- Job: hold the lower end of a vertical ball screw in a wafer load port, and stop the lift's carriage at the bottom.
- Datum: the screw's axis, at the height of the carriage's lowest edge.
- The screw ends in an 8 mm journal in a ball bearing, 8 × 16 × 5. The bearing's top face is 5 below the datum, and the journal runs 2 below its underside. The screw floats lengthwise here.
- The frame's flat face is 42 behind the axis: 16 mm aluminium, open to screws from behind.
- The carriage's edge lies 16 to 26 behind the axis and lands on two rubber pads, 10 across and 5 high, stuck to this part.
- If the drive overruns, they take 600 N together.
- A sloping cover leaves 13 ahead of the axis at 19 below the datum, and more above. Its lower flange reaches up to 19.4 below the datum beside the frame. Fans stand 31 to each side.
- 600 a year.

A solid block screwed to the frame does both jobs. It is milled from aluminium, and bearing seat and pad seat lie on one top face.

The cover leaves room for 14 mm of thickness under the pads. The block is 50 wide at the frame and narrows to 24 at its front, 11 ahead of the axis. That leaves a 3 mm wall before the 16 mm bearing and 2 to the cover.

The bearing is pressed into a bore 5 deep. Below it a 13 mm hole clears the inner ring and the screw's end, so the screw can float.

The pads stand 16 to each side, 21 from the frame. An overrun gives 600 N × 21 mm = 12.6 N m. Two M5 screws from behind, 7 above the lower edge, share 12.6 / 0.007 = 1,800 N, or 900 N each, which is well within an M5.

The part in OpenSCAD (millimetres):

```openscad
// Screw support. Drawn in the load port's coordinates: the brief's datum is at (0, -50, 345), y points back to the frame and z up.

$fn = 96;

BEARING_PRESS = 0.015;
LIFT_STROKE = 360;
FRAME_FRONT = -8;
FRAME_BACK = 8;
ROD_Z = 793;
CARRIAGE_BOTTOM = -88;
BALL_SCREW_Y = -50;
BUMPER_H = 5;
BUMPER_X = 16;
SUPPORT_T = 14;
SUPPORT_TOP = ROD_Z + CARRIAGE_BOTTOM - LIFT_STROKE - BUMPER_H;
SMALL_BEARING_D = 16;
SMALL_BEARING_T = 5;

SCREW_D = 5;
SCREW_LENGTH = 20;
SCREW_PITCH = 0.8;
CORNER_R = 4;
eps = 0.01;

// The plate's outline: rounded towards the ball screw, square at the frame.
module outline() {
    back = FRAME_FRONT + 2 * CORNER_R;
    intersection() {
        offset(r = CORNER_R) offset(delta = -CORNER_R)
            polygon([
                [12, BALL_SCREW_Y - 11],
                [25, BALL_SCREW_Y + 10],
                [25, back],
                [-25, back],
                [-25, BALL_SCREW_Y + 10],
                [-12, BALL_SCREW_Y - 11]
            ]);
        translate([-50, FRAME_FRONT - 100])
            square([100, 100]);
    }
}

// Tapped hole from the screw head's seat towards the front: two pitches past the tip and drilled two more.
module tap(d, length, pitch) {
    rotate([90, 0, 0]) {
        cylinder(d = d, h = length + 2 * pitch);
        cylinder(d = d - pitch, h = length + 4 * pitch);
    }
}

difference() {
    translate([0, 0, SUPPORT_TOP - SUPPORT_T])
        linear_extrude(SUPPORT_T)
            outline();

    // bearing 688
    translate([0, BALL_SCREW_Y, SUPPORT_TOP - SMALL_BEARING_T])
        cylinder(d = SMALL_BEARING_D - BEARING_PRESS, h = SMALL_BEARING_T + eps);
    translate([0, BALL_SCREW_Y, SUPPORT_TOP - SUPPORT_T - eps])
        cylinder(d = 13, h = SUPPORT_T + 2 * eps);

    for (s = [-1, 1])
        translate([s * BUMPER_X, FRAME_BACK - 5.5, SUPPORT_TOP - SUPPORT_T / 2])
            tap(SCREW_D, SCREW_LENGTH, SCREW_PITCH);
}
```
